- A tricycle's left rear wheel idles on a fixed-length stack on a 15 mm axle. This part holds its two ball bearings apart.
- Bearings: 15 × 35 × 11 mm, with inner rings 21.4 mm across at the face. They sit against shoulders in the hub, and their facing sides are 34 mm apart.
- Hub: turns round the part, with a 32 mm bore between the bearings.
- Load: the M14 axle nuts are tightened to 35 Nm, which squeezes the inner rings and everything between them with about 12.5 kN.
- The part stays still on the axle while the hub turns.
- Sealed from dirt by the bearings, but damp can reach it.
- Quantity: 1,500 a year.

Without a solid link between the inner rings, the axle nuts would push them toward each other and load the balls sideways. The sleeve carries that squeeze past them, so its length is the size that matters: 34 mm, the same as the gap, with both ends faced square.

The outside is 21 mm, just inside the 21.4 mm ring, so it bears on the inner ring only and clears the turning hub by 5.5 mm all round. The bore is 15.25 mm, to slide over the axle.

With its 0.4 mm outer chamfers the end face has 138 mm², so 12,500/138 = 91 MPa. Mild steel S235 is enough. It is drilled and parted from bar, faced to length, tumbled and zinc plated against damp.

CAD program (FreeCAD, mm):

```python
"""Hub sleeve."""

import FreeCAD as App
import Part
from FreeCAD import Vector

EDGE = 0.4
AXLE_D = 15
B6202 = (15, 35, 11, 21.4)
HUB_HALF = 28

length = 2 * (HUB_HALF - B6202[2])

sleeve = Part.makeCylinder(21 / 2, length)
rims = [e for e in sleeve.Edges if isinstance(e.Curve, Part.Circle)]
sleeve = sleeve.makeChamfer(EDGE, rims)

result = sleeve.cut(Part.makeCylinder((AXLE_D + 0.25) / 2, length))
Part.show(result)
```
